Job: carry one end of an idler wheel's axle and hold it where the track has been tensioned. There is one on each side of every track unit, 16 a year.

The plate lies flat against the inner face of a 12 mm aluminium cheek. Origin is the axle, x pointing away from the drive. The axle's end is 23.96 mm across and passes through the plate and then a clearance slot in the cheek; its shoulder rests on the plate's inner side, 12 mm from the cheek. Six M8 screws, 20 mm long, come from outside through slots in the cheek, at x −20, 18 and 56, y ±48. They are loosened while the axle is moved by up to 5 mm each way.

Chain pull on the plate reaches 6.1 kN toward the drive, with 4.9 kN from the ground square to it. Silt and salt water; the cheek is rounded off at 128 mm from the origin.

The cheek's slot can't locate the axle, so this plate must: its 24 mm hole is bored after laser cutting, for a close fit. Both loads together make 7.8 kN, so the axle presses it with 7,800 / (24 × 12) = 27 MPa, which 6061-T6 takes easily.

Twelve millimetres of thickness fills the space between cheek and shoulder, so the axle is also held endwise. The screws pass the cheek and reach 8 mm into the plate. I tap the six holes right through. With threads in the plate no nuts are needed inside, and the track can be tensioned from outside alone.

The outline is a plain rectangle, 105 × 124 mm with 10 mm corners. It leaves 10 mm of metal around the outer screws, and its far corners stay inside the cheek's rounded end.

Anodising suits it better than paint, because the clamped faces slide on each other at every adjustment.

CAD program (CadQuery, mm):

```python
"""Tension plate."""

import cadquery as cq

PLATE = 12
TENSION_SCREWS = [(a, b) for a in (-20, 18, 56) for b in (-48, 48)]
AXLE_END = 24

plate = (
    cq.Workplane("XY")
    .moveTo(17.5, 0)
    .rect(105, 124)
    .extrude(PLATE)
    .edges("|Z")
    .fillet(10)
)
plate = (
    plate.faces(">Z")
    .workplane(origin=(0, 0, PLATE))
    .hole(AXLE_END)
    .pushPoints(TENSION_SCREWS)
    .hole(8)
)

result = plate
```
